This cover turns with a robot's column and covers the drum below it. Datum: the column's downward seat, a flat ring with a 354 mm spigot and six M6 threads on a 404 mm circle, the first at 30°. Angles run anticlockwise from the front, seen from above.

The drum is 566 mm across and ends 12 mm below the seat. A cable box stands over the cover at the rear. Its back is 321 mm from the axis, and it reaches from 70 mm right to 130 mm left. The harness rises into it at radius 247, anywhere from 156° to 182°, and is 56 mm thick.

Fixings needed, as radius and angle:
- M6 from above: 256 at 212°, 245° and 292°; 246 at −46.4°; 279 at −49.9°
- M6 from below, for the harness clamp: 185 and 269 at 120°
- M4 from below, for a zero mark: 308 and 330 at 160°

Build 1,500 a year.

Everything here fixes to one flat level, so a single laser-cut plate does the job with no folds or welds.

Thickness follows from the screws. Many of them end in the plate, and the column's seat lies right above the inner clamp screw, so there is no room for a nut. Six millimetres of S235 give M6 six turns. The plate's underside is then 6 mm above the drum's edge, which it passes without touching.

The outside radius is 296 mm, 13 mm beyond the drum, so dust falling from above lands outside. At the rear a rectangle runs out to 321 mm, to close the cable box from below and to carry the zero mark.

The 355 mm bore centres on the spigot with 0.5 mm to each side. A curved slot 66 mm wide lets the 56 mm harness through with 5 mm on either side. It runs from 157° to 182°. Begun at 156°, like the harness's range, it would reach 133.5 mm left, 3.5 mm past the side of the cable box, and leave a slit 29 mm long through which dust falls into the drum. From 157° it reaches 129.5 mm, under the box, and a harness at 156° still clears its end by 0.7 mm.

The part in CadQuery (millimetres):

```python
"""Base cover. Heights count from the floor, so the column's seat is at z = 490; x points to the front."""

import math
import cadquery as cq

CLEAR = {6: 6.6}  # ISO 273


def polar(r, angle):
    return r * math.cos(math.radians(angle)), r * math.sin(math.radians(angle))


def ring(d, count, start=0):
    return [polar(d / 2, start + 360 * k / count) for k in range(count)]


NOTCH_SCREWS = 22
DRUM_CLAMP_SCREWS = 84
LOOP_ANGLE = 120  # where the harness is clamped under the plate
SKIRT_BOTTOM = 490
TRAY_SPIGOT, TRAY_SCREWS = 354, ring(404, 6, 30)
PLATE = 6
COVER_RADIUS = 296
OUTLET_REAR, OUTLET_NEAR, OUTLET_FAR = -321, -70, 130
SLOT_RADIUS, SLOT_WIDE, SLOT_FROM, SLOT_ANGLE = 247, 66, 157, 25  # the conduit's way down; from 156 it would reach out past the cable box
LOOP_CLAMP = [polar(227 + side * DRUM_CLAMP_SCREWS / 2, LOOP_ANGLE) for side in (-1, 1)]
A1_NOTCH = [polar(319 + side * NOTCH_SCREWS / 2, 160) for side in (-1, 1)]
TRAY_FIXINGS = [polar(256, angle) for angle in (212, 245, 292)]
HOSE_STAY_TURN, HOSE_STAY_SCREWS = -61, [(238, 62), (274, 54)]


def underside():
    return cq.Workplane("XY", origin=(0, 0, SKIRT_BOTTOM - PLATE))


def conduit_slot():
    inner, outer = SLOT_RADIUS - SLOT_WIDE / 2, SLOT_RADIUS + SLOT_WIDE / 2
    middle, end = SLOT_FROM + SLOT_ANGLE / 2, SLOT_FROM + SLOT_ANGLE

    def tip(angle, outward):
        x, y = polar(SLOT_RADIUS, angle)
        dx, dy = polar(SLOT_WIDE / 2, angle + outward)
        return x + dx, y + dy

    return (
        underside()
        .moveTo(*polar(inner, SLOT_FROM))
        .threePointArc(polar(inner, middle), polar(inner, end))
        .threePointArc(tip(end, 90), polar(outer, end))
        .threePointArc(polar(outer, middle), polar(outer, SLOT_FROM))
        .threePointArc(tip(SLOT_FROM, -90), polar(inner, SLOT_FROM))
        .close()
        .extrude(PLATE)
    )


outlet = (
    underside()
    .center(OUTLET_REAR / 2, (OUTLET_NEAR + OUTLET_FAR) / 2)
    .rect(-OUTLET_REAR, OUTLET_FAR - OUTLET_NEAR)
    .extrude(PLATE)
    .edges("|Z and <X")
    .fillet(4)
)

cover = (
    underside()
    .circle(COVER_RADIUS)
    .extrude(PLATE)
    .union(outlet)
    .cut(underside().circle(TRAY_SPIGOT / 2 + 0.5).extrude(PLATE))
    .cut(conduit_slot())
    .cut(underside().pushPoints(TRAY_SCREWS).circle(CLEAR[6] / 2).extrude(PLATE))
)

# tapped through: M6 for the tray, the loop clamp and the hose stay, M4 for the notch
cover = (
    cover
    .cut(underside().pushPoints(TRAY_FIXINGS + LOOP_CLAMP).circle(6 / 2).extrude(PLATE))
    .cut(underside().pushPoints(A1_NOTCH).circle(4 / 2).extrude(PLATE))
    .cut(
        underside()
        .transformed(rotate=(0, 0, HOSE_STAY_TURN))
        .pushPoints(HOSE_STAY_SCREWS)
        .circle(6 / 2)
        .extrude(PLATE)
    )
)

result = cover
```
